- Fixed half of a clamp that holds a glue valve upright on a robot's tool plate. A loose cap closes it from the front.
- Datum: the valve's axis, at mid-height between two M4 threads in the tool plate. These are 20 apart vertically, directly behind the axis.
- Tool plate: face 27 behind the axis, 7.9 thick.
- Valve barrel: 20 mm diameter from 11 below to 19 above the datum, slightly smaller beneath. A 22 mm shoulder at 19 above must rest on the clamp, as it sets the needle's height.
- The valve's outlet cap starts 19.5 below and must unscrew with the valve in place.
- Clamp cap: four M4 screws at ±16 across and ±10 in height.
- Load: a 5 kg tool, accelerated at 1 m/s² vertically.
- 200 a year. Glue drips are wiped off.

The block is 42 x 38 mm, milled from 6061-T6 with its half bore in the same set-up as the outline. Its top face carries the barrel's shoulder and its bottom ends 0.5 mm above the outlet cap, so the cap turns freely.

The two fixing screws go in from inside the bore, behind the barrel. That keeps the block narrow, and the valve hides them. Their counterbores leave 9 mm under the heads, so an M4 x 16 has 7 mm of thread in the plate. The heads end 4 mm below the bore's surface.

The front face stops 0.5 mm behind the axis. With the same on the cap there is a 1 mm gap, and the four screws grip the barrel before the halves can meet. Load is small: 54 N at 27 mm pulls the upper screw with about 46 N.

CAD program (OpenSCAD, mm):

```openscad
// Valve clamp.

$fn = 96;

PITCH = 0.7;  // M4, ISO 261 coarse
CLEAR = 4.5;  // M4, ISO 273 medium
COUNTERBORE = 8;
VALVE_AHEAD = 27;
VALVE_CLAMP = [42, 38];
VALVE_CLAMP_GAP = 1;
VALVE_CLAMP_SCREWS = [16, 10];
GRIP_D = 20;
VALVE_CLAMP_GRIP = 9;
THREAD = 4;
THREAD_DEPTH = 9;
eps = 0.01;


// Hole from the front, along +y, to the given depth.
module drilled(d, depth) {
    rotate([-90, 0, 0])
        translate([0, 0, -eps])
            cylinder(d = d, h = depth + eps);
}

// Blind thread, with the tap drill two pitches deeper.
module tapped(d, depth) {
    drilled(d, depth);
    drilled(d - PITCH, depth + 2 * PITCH);
}

module counterbored(depth, sink) {
    drilled(CLEAR, depth + eps);
    drilled(COUNTERBORE, sink);
}

module valve_clamp() {
    w = VALVE_CLAMP[0];
    h = VALVE_CLAMP[1];
    difference() {
        translate([-w / 2, VALVE_CLAMP_GAP / 2, -h / 2])
            cube([w, VALVE_AHEAD - VALVE_CLAMP_GAP / 2, h]);

        cylinder(d = GRIP_D, h = h + 2 * eps, center = true);

        for (z = [-1, 1] * VALVE_CLAMP_SCREWS[1])
            translate([0, 0, z])
                counterbored(VALVE_AHEAD, VALVE_AHEAD - VALVE_CLAMP_GRIP);

        for (x = [-1, 1] * VALVE_CLAMP_SCREWS[0], z = [-1, 1] * VALVE_CLAMP_SCREWS[1])
            translate([x, VALVE_CLAMP_GAP / 2, z])
                tapped(THREAD, THREAD_DEPTH);
    }
}

valve_clamp();
```
